The upper arm of a robot is a tube. At its lower end it must join the shoulder's cast housing, and come off again for service.

Datum: the face of the housing's socket; plus is toward the tube.

- Socket: 140 mm bore, 20.5 deep, rim 160 outside. Two opposite 12 mm dowels and twelve M6 screws enter radially at −10, the screws 18, 36 and 54° to each side of the dowels.
- Tube: aluminium, 100 mm outside, 4 wall, starting at +54 and bonded for good. Two 4 mm spring pins, 25 mm from its end and in line with the dowels, clock it while the glue sets.
- A 6 mm hose and three cables pass through.
- Bending: up to 1,440 N m when the brake holds.
- One per robot, 200 a year.

The joint has two natures: screwed on one side, glued on the other. I turn the fitting in one piece from hollow 6061-T6 bar, which wastes less than solid and anodises well.

The spigot is 139.9 mm across with an 11 mm wall, enough for M6 threads and 8 mm deep dowel seats. From the 160 mm flange a cone leads down to the tube, inside as well as out, so the wall carries the load without a sharp step as far as the tube's end. There, at +54, it drops from 10 mm to the nose's wall in a square corner.

The nose enters the tube by 50 mm with 0.2 mm for glue all round. At 1,440 N m the bond sees 1,440,000 / (π × 46² × 50) = 4.3 MPa, low for a structural adhesive. The nose's wall is 3.8 mm, and bending makes 65 MPa there, more beside the pin holes. The square corner at its root is the weakest spot: with the 0.4 mm radius that a turning tool leaves, the stress there is about three times as high, 195 MPa, and 6061-T6 yields at 240. That holds for a stop, but every carton bends the arm again, so the corner must get a 1.5 mm radius: about 2.4 times 65, or 156 MPa. The tube's bore then needs a 1.5 mm chamfer at this end to clear it. The 84 mm bore leaves ample room for hose and cables.

CAD program (CadQuery, mm):

```python
"""Shoulder fitting."""

import math
import cadquery as cq

SLIP = 0.04  # play of a spigot or a running seat
TUBE_BOND = 0.4

R = 88  # barrel
FLARE_R = 80
PORT_R = 70
DEPTH = 20  # of the spigots
SPIGOT_WALL = 11
PORT_SCREW = 6
PORT_ANGLES = (18, 36, 54)  # of the radial screws, to each side of each dowel
DOWEL_D, DOWEL_DEPTH = 12, 8  # diameter and depth in the spigot of the two that carry the torque across it

TUBE, WALL = 100, 4
LAP = 50
LINK_PIN = 4  # spring pins ISO 8752, which clock the fittings in their tube: diameter
OUTSIDE = ((80, 6), (56, 40), (56, 46), (52, 48), (52, 54))
CONE = 38
LENGTH = OUTSIDE[-1][1]

slip = round(SLIP + R / 1400, 2)  # play of its wide spigots
spigot = PORT_R - slip / 2
inside = PORT_R - SPIGOT_WALL
nose = (TUBE - TUBE_BOND) / 2 - WALL
bore = round(nose) - 4


def chamfered(profile):
    """A turned section as plain points: (r, z, c) is a corner with a chamfer c."""
    points = []
    for k, p in enumerate(profile):
        if len(p) == 2:
            points.append(p)
            continue
        for q in (profile[k - 1], profile[(k + 1) % len(profile)]):
            step = p[2] / math.dist(p[:2], q[:2])
            points.append((p[0] + (q[0] - p[0]) * step, p[1] + (q[1] - p[1]) * step))
    return points


section = [
    (inside, -DEPTH, 0.8), (spigot, -DEPTH, 0.8), (spigot, 0), (FLARE_R, 0, 0.5),
    *OUTSIDE[:-1], (*OUTSIDE[-1], 0.5),
    (nose, LENGTH), (nose, LENGTH + LAP, 1), (bore, LENGTH + LAP, 0.8),
    (bore, CONE), (inside, 2),
]
result = cq.Workplane("XZ").polyline(chamfered(section)).close().revolve(360, (0, 0), (0, 1))

# The radial screws that hold the spigot; they keep clear of the housing's nose.
screw = cq.Workplane("YZ", origin=(0, 0, -DEPTH / 2)).circle(PORT_SCREW / 2).extrude(spigot + 1, both=True)
for a in PORT_ANGLES:
    for angle in (-a, a):
        result = result.cut(screw.rotate((0, 0, 0), (0, 0, 1), angle))

# Only the drill's point breaks through behind a dowel: its cone stops the dowel, and lets the air out.
drilled = DOWEL_DEPTH + 1
dowel = (
    cq.Workplane("XZ", origin=(0, 0, -DEPTH / 2))
    .polyline([
        (spigot + 1, 0),
        (spigot + 1, DOWEL_D / 2),
        (spigot - drilled, DOWEL_D / 2),
        (spigot - drilled - 0.3 * DOWEL_D, 0),
    ])
    .close()
    .revolve(360, (0, 0), (1, 0))
)
result = result.cut(dowel).cut(dowel.rotate((0, 0, 0), (0, 0, 1), 180))

pins = cq.Workplane("YZ", origin=(0, 0, LENGTH + LAP / 2)).circle(LINK_PIN / 2).extrude(nose + 1, both=True)
result = result.cut(pins)
```
